At the upper end of a lounger's backrest we want a slat that also serves as the handle for raising it. It lies across two rails, 25 mm wide, with their centres 539 mm apart and outer faces 564 mm apart. From the backrest's upper end to the next slat there is 100 mm of room. The rails' tops lie 16 mm below the frame's top, and the slat should finish level with that.

When the backrest is flat, the frame's head rail is only 15 mm from its upper end, yet a hand must get in. A batten 25 mm wide ends under the slat's lower edge, at mid-length. With the backrest flat, the bar of its folded prop also lies under the slat, between the rails, 27 to 57 mm from the upper end. Take 275 N at mid-span from a sitter. Bare hands, sun and rain; 1,500 a year.

Fingers don't fit comfortably into 15 mm, so the upper edge gets a notch 85 mm wide and 18 mm deep. That opens 33 mm for four fingers. Under the slat, their tips have 9 mm before they meet the folded prop's bar. The corners keep a 7 mm cutter radius.

The slat is teak, 564 mm long, 76 mm wide and 16 mm thick. That leaves a 24 mm gap to the next slat, and 58 mm of wood behind the notch. There, 275 × 539 / 4 = 37 Nm over 58 × 16² / 6 = 2,475 mm³ gives 15 MPa.

Each end has two pilot holes, 36 mm apart, for screws from behind; the pair resists twisting when one hand lifts off-centre. They are 12 mm deep and don't break through the face. Long edges are rounded 2 mm. Left as cut, the notch's edges would be sharp just where bare fingers lift, so they are rounded 2 mm too, on both faces and at the two corners of the notch's mouth. Strip is sawn to length, then notched and drilled on the router, where a 2 mm round-over bit also follows the notch on each face.

The model, in CadQuery:

```python
"""Top slat. The origin is at its middle, on the underside that rests on the rails; the backrest's upper end is toward -x."""

import cadquery as cq

RIGHT, LEFT = -1, 1  # the sitter's sides, as the sign of y
SIDES = (RIGHT, LEFT)
EDGE = 2  # radius on the long edges of planed strip, and on the notch's edges
WIDTH = 620
RAIL_T = 25
INSIDE = WIDTH - 2 * RAIL_T
SLAT_T = 16
SIDE_GAP = 3  # holds a washer and the side play
BACK_W = INSIDE - 2 * SIDE_GAP
BACK_RAIL_Y = (BACK_W - RAIL_T) / 2
TOP_SLAT_W, NOTCH_W, NOTCH_DEPTH, NOTCH_R = 76, 85, 18, 7
TOP_SCREW_XS = (-18, 18)  # from the top slat's middle
PILOT_D = 2.8
SLAT_PILOT = 12
TOP_SLAT_SCREWS = [(x, s * BACK_RAIL_Y) for s in SIDES for x in TOP_SCREW_XS]

slat = (
    cq.Workplane("XY")
    .box(TOP_SLAT_W, BACK_W, SLAT_T, centered=(True, True, False))
)
notch = (
    cq.Workplane("XY")
    .box(2 * NOTCH_DEPTH, NOTCH_W, SLAT_T, centered=(True, True, False))
    .edges("|Z")
    .fillet(NOTCH_R)
    .translate((-TOP_SLAT_W / 2, 0, 0))
)
pilots = (
    cq.Workplane("XY")
    .pushPoints(TOP_SLAT_SCREWS)
    .circle(PILOT_D / 2)
    .extrude(SLAT_PILOT)
)

# The long edges, the notch's and its mouth's corners are rounded together, so that they meet smoothly; the sawn ends stay square
result = slat.cut(notch).edges("(|Y or (|Z and <X)) exc (<Y or >Y)").fillet(EDGE).cut(pilots)
```
